A 1.2 mm oil hole at the lowest point of a bent tube in a car's accumulator must be kept free of dirt, and the tube's free end kept from shaking against the can. Taking that lowest point as datum, the tube is 15 mm thick and bent upward at 33 mm radius on its centre line, the can's floor lies 6.2 mm below, and its 84.44 mm bore, centred on that point, is straight from 12 mm upward; the can is slid on last, from below. The filter is a nylon mesh, 15.4 × 16 × 0.3 mm; the piece lives in R-134a and oil, is fitted without tools, and 50,000 are needed a year.

Nylon PA6 bears refrigerant and oil, and it can be moulded round the mesh, so no edge is left to leak or come loose. The mesh lies 1.5 mm under the hole, and the walls grip it by 0.9 mm all round. Its open window is 13.6 × 14.2 mm, far larger than the hole, so it clogs slowly.

The top is a saddle cut to the tube's own curve. Four barbs reach 0.6 mm in above the tube's widest line and snap over it. They stand beyond the cage's ends, so the mould needs no side core.

Four spokes, 2 mm thick, run out toward the can's straight wall and end 0.7 mm short of it. Across each end lie two springy fingers, 1.5 mm thick and 10 mm long, whose tips touch the wall over 3 mm of height. When free, the tips stand 0.5 mm beyond the bore's radius. Below that, fingers and spokes slope inward, which guides the can on and clears its rounded floor. Stiff spokes, 0.08 mm wider than the bore, would not take out the play: cooling by 20 °C shrinks the nylon about 0.1 mm more than the aluminium can, and a moulding this wide varies by some ±0.3 mm. That takes 0.05 and 0.15 mm from each side, so 0.3 mm of the fingers' bend is left. In the widest moulding a finger is bent by 0.65 mm, strains some 1.8 % at its root and presses with at most some 13 N, so the can still slides on by hand. Cage walls, spokes and fingers have 0.6° of draft.

CAD program (FreeCAD, mm):

```python
"""Filter frame, drawn upside down: z runs from the mesh's upper face down toward the can's floor.

The tube's lowest point lies at z = -1.5.
"""

from math import radians, tan
import FreeCAD as App
import Part
from FreeCAD import Vector

CAN_D = 89
WALL = 2.28
J_D = 15
J_R = 33
MESH_T, MESH_BELOW, MESH_GRIP = 0.3, 9, 0.9  # below the tube's centre line; moulded so far into the walls
CAGE_L, CAGE_UP, CAGE_DOWN, CAGE_WALL, CAGE_LEDGE = 18, 20, 1.5, 1.8, 0.4
CLIP_L, CLIP_H, BARB, BARB_FROM, BARB_L, BARB_LEAD = 32, 7, 0.6, 11.5, 4, 3
SPOKE_T, SPOKE_LAND, SPOKE_LEAD, SPOKE_SHORT = 2, 3, (3, 7), 0.7  # they end so far off the shell's wall
FINGER_T, FINGER_L, FINGER_H, FINGER_PROUD = 1.5, 10, 8, 0.5  # when free, the tips stand so far beyond the bore's radius
DRAFT, ROOT_R = 0.6, 0.6
CAGE_W = J_D + 2 * CAGE_WALL
WINDOW = (CAGE_L - 2 * (CAGE_WALL + CAGE_LEDGE), J_D - 2 * CAGE_LEDGE)
MESH = [side + 2 * MESH_GRIP for side in WINDOW]
SPOKE_END = CAN_D / 2 - WALL - SPOKE_SHORT  # the fingers' outer face
ORIGIN, X, Y, Z = Vector(0, 0, 0), Vector(1, 0, 0), Vector(0, 1, 0), Vector(0, 0, 1)


def polygon(points):
    return Part.Face(Part.makePolygon(points + points[:1]))


def drafted(length, width, start, end, draft=DRAFT):
    """A block with rounded corners between two heights of the filter, narrowing toward the second."""
    corner, height = 0.8, abs(end - start)
    tip = corner - height * tan(radians(draft))
    x, y = length / 2 - corner, width / 2 - corner
    rim = polygon([Vector(0, 0, start), Vector(corner, 0, start), Vector(tip, 0, end), Vector(0, 0, end)])
    core = Part.makeBox(2 * x, 2 * y, height, Vector(-x, -y, min(start, end)))
    parts = []
    for angle, cx, cy, run in (0, x, y, 2 * y), (90, -x, y, 2 * x), (180, -x, -y, 2 * y), (270, x, -y, 2 * x):
        # a straight side and the rounded corner at its end
        for part in rim.extrude(Vector(0, -run, 0)), rim.revolve(ORIGIN, Z, 90):
            part.rotate(ORIGIN, Z, angle)
            part.translate(Vector(cx, cy, 0))
            parts.append(part)
    return core.multiFuse(parts).removeSplitter()


def saddle_room():
    """The underside of the J-tube's bend, open upward."""
    r, flare = J_D / 2, J_R * tan(radians(DRAFT))
    a, b = Vector(-J_R, -r, 0), Vector(-J_R, r, 0)
    c, d = Vector(0, r + flare, 0), Vector(0, -r - flare, 0)
    outline = Part.Wire([
        Part.Arc(a, Vector(-J_R - r, 0, 0), b).toShape(),
        Part.makeLine(b, c),
        Part.makeLine(c, d),
        Part.makeLine(d, a),
    ])
    room = Part.Face(outline).revolve(ORIGIN, Y, 180)
    room.translate(Vector(0, 0, -MESH_BELOW - J_R))
    return room


def make_screen():
    length, width = MESH
    screen = Part.makeBox(length, width, MESH_T, Vector(-length / 2, -width / 2, 0))
    upright = [e for e in screen.Edges if abs(e.Vertexes[0].Z - e.Vertexes[1].Z) > MESH_T / 2]
    return screen.makeFillet(1, upright)


def bar(length, width, height):
    """A sharp-edged block that narrows from the frame's end toward the can's floor."""
    x, y, inset = length / 2, width / 2, height * tan(radians(DRAFT))
    block = Part.makeWedge(-x, 0, -y, -y + inset, -x + inset, x, height, y, y - inset, x - inset)
    block.rotate(ORIGIN, X, 90)
    block.translate(Vector(0, 0, -CAGE_UP))
    return block


def spoke(angle):
    """A bar right across the can, narrowing toward the can's floor."""
    block = bar(2 * SPOKE_END - FINGER_T, SPOKE_T, CAGE_UP + CAGE_DOWN)  # it ends within the fingers' thickness
    block.rotate(ORIGIN, Z, angle)
    return block


def fingers(angle):
    """Two springy fingers across a spoke's end, shorter toward the can's floor, so that the can's edge rides up them."""
    reach, low = SPOKE_T / 2 + FINGER_L, FINGER_H - CAGE_UP
    side = polygon([
        Vector(0, -2 * reach, -CAGE_UP),
        Vector(0, 2 * reach, -CAGE_UP),
        Vector(0, SPOKE_T, low),
        Vector(0, -SPOKE_T, low),
    ]).extrude(Vector(CAN_D, 0, 0))
    block = bar(FINGER_T, 2 * reach, FINGER_H)
    block.translate(Vector(SPOKE_END - FINGER_T / 2, 0, 0))
    pair = block.common(side)
    pair.rotate(ORIGIN, Z, angle)
    return pair


r, wall, land = J_D / 2, CAN_D / 2 - WALL + FINGER_PROUD, SPOKE_LAND - CAGE_UP
barb = polygon([
    Vector(BARB_FROM, r + BARB / 2, BARB_LEAD / 4 - CAGE_UP),  # the lead-in starts inside the clip's wall
    Vector(BARB_FROM, r - BARB, BARB_LEAD - CAGE_UP),
    Vector(BARB_FROM, r - BARB, CLIP_H - CAGE_UP),
    Vector(BARB_FROM, r + BARB, CLIP_H - CAGE_UP),
]).extrude(Vector(BARB_L, 0, 0))
barb = barb.cut(Part.makeTorus(J_R, r, Vector(0, 0, -MESH_BELOW - J_R), Y))
barbs = [barb, barb.mirror(ORIGIN, Y)]
barbs += [b.mirror(ORIGIN, X) for b in barbs]

# the spokes and their free fingers, whose lead-in guides the lower shell on
envelope = polygon([
    Vector(0, 0, -CAGE_UP),
    Vector(wall, 0, -CAGE_UP),
    Vector(wall, 0, land),
    Vector(wall - SPOKE_LEAD[0], 0, land + SPOKE_LEAD[1]),
    Vector(CAGE_L / 2, 0, CAGE_DOWN),
    Vector(0, 0, CAGE_DOWN),
]).revolve(ORIGIN, Z, 360)
frame = spoke(45).fuse(spoke(-45))
for angle in 45, 135, 225, 315:
    frame = frame.fuse(fingers(angle))
frame = frame.removeSplitter().common(envelope)
frame = frame.fuse(drafted(CAGE_L, CAGE_W, -CAGE_UP, CAGE_DOWN)).removeSplitter()
frame = frame.fuse(drafted(CLIP_L, CAGE_W, -CAGE_UP, CLIP_H - CAGE_UP)).removeSplitter()

# the long inner corners between cage, clip and spokes
corners = [
    e for e in frame.Edges
    if e.Length > CLIP_H - 1 and 7 < abs(e.CenterOfMass.x) < 12 and e.CenterOfMass.z < 0
]
frame = frame.makeFillet(ROOT_R, corners)

for room in (
    saddle_room(),
    drafted(*WINDOW, 0, -CAGE_UP, -DRAFT),
    drafted(*WINDOW, MESH_T, CAGE_DOWN, -DRAFT),
    make_screen(),
):
    frame = frame.cut(room)

result = frame.multiFuse(barbs).removeSplitter()
Part.show(result)
```
